Two of these short shafts turn the drive round corners in a robot's wrist, so 400 are needed a year. All places are measured from the bevel gear's apex: that gear has a 10 mm bore, runs from 9.5 to 22 mm and is fixed by a 3 mm spring pin at 18 mm; two bearings, 10 × 22 × 6 mm, sit at 22 to 28 mm and 40 to 46 mm; a spur gear of 10 mm bore fills 46 to 58 mm, with a 3 × 3 × 8 mm key centred at 52 mm, and must be clamped endwise. The shaft passes 0.9 N m at 3,000 rpm in grease, and the gears are fitted after the bearings.

A 10 mm shaft is given by the bores, and the load is light: 0.9/0.005 = 180 N at the key. But a pin hole, a key seat and a thread all weaken so thin a bar, so I take 42CrMo4 and turn it in one piece.

A 13 mm collar from 28 to 40 mm keeps the bearings apart and gives each inner ring a shoulder. The bearing seats are 0.008 mm over 10 mm, for a tight fit. Both ends are 0.02 mm under, so the gears slip on.

The outer end stops at 57.6 mm, 0.4 mm inside the spur gear's face. A washer under an M4 end screw therefore clamps the gear against the bearing and not against the shaft. The thread is 8 mm deep and leaves 1.2 mm of steel under the key seat. The bevel gear's end has just the cross hole for its pin.

The part in FreeCAD (millimetres):

```python
"""Cross shaft."""

import FreeCAD as App
import Part
from FreeCAD import Vector

PITCH = {3: 0.5, 4: 0.7, 5: 0.8, 6: 1, 8: 1.25, 10: 1.5, 12: 1.75, 16: 2}
LEAD_IN = 0.5  # chamfer on seats, spigots and shaft ends
TIGHT_10 = 0.008
KEYS = {10: (3, 1.8, 1.4), 14: (5, 3, 2.3), 20: (5, 1.8, 1.4), 22: (6, 3.5, 2.8)}  # DIN 6885, by shaft: width, depth in the shaft, depth in the hub
KEY_GAP = 0.2  # over a key's back
BEARINGS = {"6000": (10, 26, 8), "6900": (10, 22, 6), "6804": (20, 32, 7), "6806": (30, 42, 7)}


def stepped(start, *steps, edge=LEAD_IN):
    """A turned outline (r, z) from start through (diameter, end) steps, with a lead-in on every edge that stands out."""
    points = []
    for k, (d, end) in enumerate(steps):
        falls = [min(edge, (d - steps[n][0]) / 2 - 0.2) if 0 <= n < len(steps) else edge for n in (k - 1, k + 1)]
        points += [(d / 2 - falls[0], start), (d / 2, start + falls[0])] if falls[0] > 0 else [(d / 2, start)]
        points += [(d / 2, end - falls[1]), (d / 2 - falls[1], end)] if falls[1] > 0 else [(d / 2, end)]
        start = end
    return points


def turned(outside):
    """The solid inside an outline (r, z) about z."""
    outline = [(0, outside[0][1])] + outside + [(0, outside[-1][1])]
    points = [Vector(r, 0, z) for r, z in outline]
    profile = Part.Face(Part.makePolygon(points + points[:1]))
    return profile.revolve(Vector(0, 0, 0), Vector(0, 0, 1), 360)


def tapped_hole(d, depth, z):
    """A blind thread ends in a core hole three pitches deeper."""
    pitch = PITCH[d]
    core_depth = depth + 3 * pitch
    thread = Part.makeCylinder(d / 2, depth, Vector(0, 0, z - depth))
    core = Part.makeCylinder((d - pitch) / 2, core_depth, Vector(0, 0, z - core_depth))
    return thread.fuse(core)


def key_bar(shaft, length, z):
    """A round-ended parallel key on +x of a shaft along z."""
    width, sunk, proud = KEYS[shaft]
    x, r = shaft / 2 - sunk, width / 2
    low, high = z - length / 2 + r, z + length / 2 - r
    profile = Part.Wire([
        Part.LineSegment(Vector(x, r, low), Vector(x, r, high)).toShape(),
        Part.Arc(Vector(x, r, high), Vector(x, 0, high + r), Vector(x, -r, high)).toShape(),
        Part.LineSegment(Vector(x, -r, high), Vector(x, -r, low)).toShape(),
        Part.Arc(Vector(x, -r, low), Vector(x, 0, low - r), Vector(x, r, low)).toShape(),
    ])
    return Part.Face(profile).extrude(Vector(sunk + proud - KEY_GAP, 0, 0))


# mitre gear m1, 24 teeth, hardened, bore 10; measured from the apex: front face, pin, end of the hub
MITRE_FRONT, MITRE_FIX, MITRE_END = 9.5, 18, 22
PIN_D = 3

INNER_D = 10
CARTRIDGE_FROM = MITRE_END
CARTRIDGE_SEAT = 46
TRAIN_TO = 58
CROSS_BEARINGS = CARTRIDGE_FROM, CARTRIDGE_SEAT - BEARINGS["6900"][2]
CROSS_END, CROSS_KEY_L, CROSS_KEY_Z = TRAIN_TO - 0.4, 8, 52
CROSS_OUTSIDE = stepped(
    MITRE_FRONT + 0.5,
    (INNER_D - 0.02, CARTRIDGE_FROM),
    (INNER_D + TIGHT_10, CROSS_BEARINGS[0] + BEARINGS["6900"][2]),
    (13, CROSS_BEARINGS[1]),
    (INNER_D + TIGHT_10, CARTRIDGE_SEAT),
    (INNER_D - 0.02, CROSS_END),
)

end_screw = tapped_hole(4, 8, CROSS_END)
spring_pin = Part.makeCylinder(PIN_D / 2, INNER_D, Vector(-INNER_D / 2, 0, MITRE_FIX), Vector(1, 0, 0))

shaft = turned(CROSS_OUTSIDE)
shaft = shaft.cut(end_screw)
shaft = shaft.cut(spring_pin)
shaft = shaft.cut(key_bar(INNER_D, CROSS_KEY_L, CROSS_KEY_Z))

result = shaft.removeSplitter()
Part.show(result)
```
